- Datum for all heights: the belly of a pocket drone. Sideways sizes are from its middle.
- The part closes the tail light's window and spreads the light of one red 3 mm lamp across it.
- Window: a slot with round ends, 22 x 3.2 mm, centred 4.4 mm up, in a 1 mm ABS wall. The wall falls back about 0.5 mm from the middle to the slot's ends.
- The lamp is on the centre line, pointing straight out, its tip about 4 mm behind the wall's outer face.
- Inside, the chassis floor lies at 1 mm height. Two upright lips start 12 mm either side of the middle and rise to 2.8 mm.
- Put in from inside; must survive drops on the tail.
- Quantity: 200,000 yearly.

One lamp has to light a slot 22 mm long, so the material must scatter. I use milky polycarbonate, injection moulded, which also stands the drops.

The visible pane is 21.8 x 3.0 mm, with 0.1 mm of play in the slot, and stands 0.1 mm proud of the wall. A rim behind the wall carries the glue. It reaches 0.8 mm past the slot, so it measures 23.6 x 4.8 mm and is 1.1 mm thick.

That overlap fits the room inside. The rim ends 11.8 mm from the middle, just short of the lips at 12 mm, and its lower edge is 2.0 mm up, 1 mm above the floor. Both faces follow the curve of the tail, so the glue gap stays at 0.05 mm along the whole rim.

The model, in CadQuery:

```python
"""Tail lens."""

import math
import cadquery as cq

WALL = 1.0
GLUE_GAP = 0.05
LID_HALF_W, LID_HALF_L, LID_TOP = 32.2, 66.45, 25.95
LID_BOW, LID_CROWN = 4.4, 3.5  # how far the ends fall back, and the top falls off, toward the sides
LID_FULLNESS = (9, 2.5)
LID_LEAN = 2.2
TAIL_Z, TAIL_W, TAIL_H = 4.4, 22, 3.2
LENS_PROUD, LENS_PLAY, LENS_RIM, LENS_RIM_T = 0.1, 0.1, 0.8, 1.1
LOBE_STEP_Y = 58.4


def tan(degrees):
    return math.tan(math.radians(degrees))


def lid_section(x, out):
    """The side profile of the shell at x, moved outward by out."""
    along, up = LID_FULLNESS

    def spot(turn, at_x):
        share = (at_x / LID_HALF_W) ** 2
        z = (LID_TOP - LID_CROWN * share) * math.sin(turn) ** (2 / up)
        y = (LID_HALF_L - LID_BOW * share - z * tan(LID_LEAN)) * abs(math.cos(turn)) ** (2 / along)
        return cq.Vector(at_x, y, z)

    turns = [math.pi / 4 * (1 - math.cos(math.pi * k / 600)) for k in range(601)]
    fine = [spot(t, 0) for t in turns]
    run = [0]
    for a, b in zip(fine, fine[1:]):
        run.append(run[-1] + (b - a).Length)
    half = []
    for k in range(16):
        i = max(j for j, length in enumerate(run) if length <= run[-1] * k / 16)
        across = spot(turns[i], x + 1) - spot(turns[i], x - 1)
        normal = across.cross(spot(turns[i + 1], x) - spot(turns[i], x)).normalized()
        flat = cq.Vector(0, -normal.y, -normal.z * bool(k))
        half.append(spot(turns[i], x) + flat * (out / flat.dot(flat)))
    share = (x / LID_HALF_W) ** 2
    summit = cq.Vector(x, 0, LID_TOP - LID_CROWN * share + out * math.hypot(1, 2 * LID_CROWN * x / LID_HALF_W**2))
    points = [*half, summit, *(cq.Vector(x, -p.y, p.z) for p in reversed(half))]
    ways = [cq.Vector(0, -tan(LID_LEAN), way) * (half[1].z - half[0].z) for way in (1, -1)]
    top = cq.Edge.makeSpline(points, tangents=ways, parameters=list(range(len(points))), scale=False)
    return cq.Wire.assembleEdges([top, cq.Edge.makeLine(points[-1], points[0])])


def crown(out):
    """All that lies under the shell's top face moved outward by out; wider than the shell."""
    sections = [lid_section(k * (LID_HALF_W + 2) / 2, out) for k in range(-2, 3)]
    return cq.Workplane(obj=cq.Solid.makeLoft(sections))


def tail_window(more=0.0):
    return (
        cq.Workplane("XZ", origin=(0, LOBE_STEP_Y, TAIL_Z))
        .slot2D(TAIL_W + 2 * more, TAIL_H + 2 * more)
        .extrude(-30)
    )


pane = tail_window(-LENS_PLAY).intersect(crown(LENS_PROUD))
rim = tail_window(LENS_RIM).intersect(crown(-WALL - GLUE_GAP))

result = pane.union(rim).cut(crown(-WALL - GLUE_GAP - LENS_RIM_T))
```
